If the boat's power fails, someone must free the winch's clutch nut by hand. Please design the loose tool for it; one goes with each winch, 250 a year.

The nut is 120 mm across. Four notches in its rim, at 90°, are 6.5 mm wide and 6.5 mm deep, and run 13.5 mm forward from its back face. Midway between two notches a 7.5 mm plunger stands 7 mm out of the rim, with its axis 9.5 mm from the back face. The tool must not press on it.

After a rated haul the nut needs about 37 N m. The hand force may not pass 250 N. The same tool has to tighten the nut, and to turn an M8 hexagon head, 13 mm across flats. It is kept in a wet locker and taken off before the motor runs.

A hook spanner does this in one flat piece. It is laser cut from 6.35 mm 316 plate, which fits within the notches' 13.5 mm length, then tumbled and polished for the hand. Being flat, it works turned over, for tightening.

The grip's centre is 206 mm from the nut's axis, so 37 N m takes 37 / 0.206 = 180 N.

The inner edge is an arc of 60 mm radius that lies on the nut's rim. A tooth 5 mm wide reaches 2.5 mm into a notch. At the full torque it carries about 630 N, or 40 MPa on its flank.

The tool lies in the plunger's plane, so a relief 13 mm wide is cut out to 71 mm radius, 4 mm beyond the plunger's tip. About 13 mm of plate remains outside it.

The relief needs this length because the tool shifts under load. The tooth first crosses 1.25 mm of play in its notch, which turns the tool 1.2° and carries the relief 1.4 mm sideways at the plunger's tip. The round end of a relief to only 68 mm radius would then press on the tip's edge by about 0.3 mm, even though flats narrow the tip to 5.5 mm. Cut to 71 mm, the relief still clears the plunger by about 1.4 mm.

A hexagon of 13.2 mm through the grip end turns the M8 head, so no second spanner is needed.

CAD program (FreeCAD, mm):

```python
"""Clutch handle."""

import math

import FreeCAD as App
import Part
from FreeCAD import Vector

PLATE = 6.35
NUT_D = 120
PLUNGER_ANGLE = 45
PLUNGER_REACH = 67
GRIP_AT = (-126, 163.5)
GRIP_R = 15
GRIP_HEX = 13.2
ARM_ANGLE, ARM_TAPER, HEEL_ANGLE = 137, 1.7, 114.5
NECK_AT, HOOK_AT, HOOK_R = (-23.5, 83), (71.5, -3), 72
TOOTH_W, TOOTH_L, RELIEF_W, RELIEF_TOP = 5, 2.5, 13, PLUNGER_REACH + 4


def polar(r, angle):
    return Vector(r * math.cos(math.radians(angle)), r * math.sin(math.radians(angle)), 0)


grip, heel, hook = Vector(*GRIP_AT), polar(NUT_D / 2, HEEL_ANGLE), Vector(*HOOK_AT)
upper, lower = (grip + polar(GRIP_R, ARM_ANGLE + way * (90 + ARM_TAPER)) for way in (-1, 1))

neck = Vector(*NECK_AT)
chord = neck - hook
sagitta = HOOK_R - math.sqrt(HOOK_R**2 - (chord.Length / 2) ** 2)
crest = (hook + neck) * 0.5 + Vector(chord.y, -chord.x, 0) * (sagitta / chord.Length)

outline = [
    Part.Arc(hook, crest, neck).toShape(),
    Part.LineSegment(neck, upper).toShape(),
    Part.Arc(upper, grip + polar(GRIP_R, ARM_ANGLE), lower).toShape(),
    Part.LineSegment(lower, heel).toShape(),
    Part.LineSegment(heel, Vector(0, hook.y, 0)).toShape(),
    Part.LineSegment(Vector(0, hook.y, 0), hook).toShape(),
]
arm = Part.Face(Part.Wire(outline)).extrude(Vector(0, 0, PLATE))
nut = Part.makeCylinder(NUT_D / 2, PLATE)

# clears the plunger, even when the tooth has crossed its play
relief_end = RELIEF_TOP - RELIEF_W / 2
relief = Part.makeBox(relief_end, RELIEF_W, PLATE, Vector(0, -RELIEF_W / 2, 0)).fuse(
    Part.makeCylinder(RELIEF_W / 2, PLATE, Vector(relief_end, 0, 0))
)
relief.rotate(Vector(0, 0, 0), Vector(0, 0, 1), PLUNGER_ANGLE)

tooth = Part.makeBox(2 * TOOTH_L, TOOTH_W, PLATE, Vector(NUT_D / 2 - TOOTH_L, hook.y, 0))

hex_r = GRIP_HEX / 2 / math.cos(math.pi / 6)
corners = [grip + polar(hex_r, ARM_ANGLE + 30 + 60 * i) for i in range(6)]
grip_hex = Part.Face(Part.makePolygon(corners + corners[:1])).extrude(Vector(0, 0, PLATE))

result = arm.cut(nut).cut(relief).fuse(tooth).cut(grip_hex).removeSplitter()
Part.show(result)
```
